This arm carries a sequencer's dosing head out in front of a ball-rail runner and travels 91 mm forward with it. From the centre of the runner's top face, the runner has M3 threads at ±14 mm across and ±7.5 mm along; the head hangs from two M3 screws 130 mm ahead at ±9 mm; its cover stands on M3 studs 116 mm ahead at ±45 mm and 67 mm ahead at ±14 mm; the drive nut, on an 8 mm lead screw, sits 26 mm behind and 21 mm up with M3 screws at ±8 mm; and a cable bundle is tied on the right, 73 mm ahead and 19 mm up. The rail's base plate lies 14 mm below the runner's top and the motor's screws 34 mm behind its centre, a hand may press the head down with 50 N at 207 mm ahead, and 200 are made yearly.

Everything here hangs on a long overhang that must stay light, so I bend the arm from 3 mm 5052-H32 sheet and anodise it black.

The main strip is 42 mm wide. Its sides turn up by 20 mm over a length of 122 mm, which makes it more than a hundred times stiffer than the flat strip. They turn up because only 14 mm is free below. The right side also has a slot for the cable tie.

A third bend at the rear, 34 mm wide, holds the drive nut. The bends stop short of each other, so none tears the next.

At the front a cross-piece 104 mm wide reaches the outer cover studs. The side bends end 4 mm behind it, and there the strip is flat and weakest: 50 N × 103 mm / (42 × 3² / 6) = 82 MPa, against a yield of about 190 MPa.

The part in CadQuery (millimetres):

```python
"""Arm. The centre of the runner's top face lies at (0, 157, 331); ahead is -Y, and right is +X, as seen from the front."""

import math

import cadquery as cq

UP = (0, 0, 1)
RIGHT = (1, 0, 0)
LEFT = (-1, 0, 0)
BACK = (0, 1, 0)
CLEAR = {2: 2.4, 3: 3.4, 4: 4.5}


def pair(*points):
    """The points, and their mirror images on the left."""
    return [(side * x, y) for side in (1, -1) for x, y in points]


def grid(xs, ys):
    return [(x, y) for y in ys for x in xs]


def span(size, middle=0):
    return middle - size / 2, middle + size / 2


DECK = (254, 258)
TIE_SLOT, TIE_BRIDGE = (8, 4), 9  # the one slot lies half the bridge below the bundle's middle; the tie closes over the side's upper edge
LOOP_Z = 350
ARM_TIE = 84
BEAM = (288, 40)
RUNNER = (46, 40, 14)
RUNNER_HOLES = grid(span(15), span(28))
Y_PARK = 157
BEAM_TOP = DECK[1] + BEAM[1]
CARRIAGE_T = 5
ARM_T = 3
ARM_W = 42
CARRIAGE_Z = BEAM_TOP + RUNNER[2]
ARM_Z = CARRIAGE_Z + CARRIAGE_T + RUNNER[2]
NUT_HOLES = grid(span(16), [0])
Y_MOTOR = (0, 198, 352)
Y_NUT = 183
HEAD = (0, -4, 280.5)
TOWER_Y = 25
TOWER_SCREWS = pair((9, 31))
COWL_SCREWS = pair((45, 41), (14, 90))


def flange(root, out, width, height, t):
    """A square bend of inner radius t, from the middle of a sheet's edge on its inner face."""
    normal = cq.Vector(*out).cross(cq.Vector(*UP))
    s = math.sqrt(0.5)
    return (
        cq.Workplane(cq.Plane(origin=root, xDir=out, normal=normal))
        .moveTo(0, -t)
        .threePointArc((2 * t * s, t - 2 * t * s), (2 * t, t))
        .lineTo(2 * t, height)
        .lineTo(t, height)
        .lineTo(t, t)
        .threePointArc((t * s, t - t * s), (0, 0))
        .close()
        .extrude(width / 2, both=True)
    )


Y_RUNNER_HOLES = [(v, Y_PARK + u) for u, v in RUNNER_HOLES]

t, top, nut = ARM_T, ARM_Z + ARM_T, (0, Y_NUT, Y_MOTOR[2])
y_front, y_back = HEAD[1] + TOWER_Y + 1, Y_NUT - t

arm = (
    cq.Workplane("XY", origin=(0, 0, ARM_Z))
    .center(0, (y_front + y_back) / 2)
    .rect(ARM_W, y_back - y_front)
    .extrude(t)
)
ears = (
    cq.Workplane("XY", origin=(0, COWL_SCREWS[0][1], ARM_Z))
    .rect(104, 16)
    .extrude(t)
    .edges("|Z")
    .fillet(3)
)
arm = (
    arm.union(ears)
    .union(flange((ARM_W / 2, 114, top), RIGHT, 122, 20, t))
    .union(flange((-ARM_W / 2, 114, top), LEFT, 122, 20, t))
    .union(flange((0, y_back, top), BACK, 34, Y_MOTOR[2] + 14 - top, t))
)

tie_slot = (
    cq.Workplane("YZ", origin=(ARM_W / 2 + 2 * t, ARM_TIE, LOOP_Z - TIE_BRIDGE / 2))
    .slot2D(*TIE_SLOT)
    .extrude(5, both=True)
)
nut_holes = (
    cq.Workplane("XZ", origin=nut)
    .circle(9 / 2)
    .extrude(-t)
    .pushPoints(NUT_HOLES)
    .circle(3 / 2)
    .extrude(-t)
)
arm = arm.cut(tie_slot).cut(nut_holes)

tower_holes = [(x + HEAD[0], y + HEAD[1]) for x, y in TOWER_SCREWS]
clear_holes = (
    cq.Workplane("XY", origin=(0, 0, top))
    .pushPoints(Y_RUNNER_HOLES + tower_holes)
    .circle(CLEAR[3] / 2)
    .extrude(-t)
)
cowl_holes = (
    cq.Workplane("XY", origin=(0, 0, top))
    .pushPoints(COWL_SCREWS)
    .circle(3 / 2)
    .extrude(-t)
)
result = arm.cut(clear_holes).cut(cowl_holes)
```
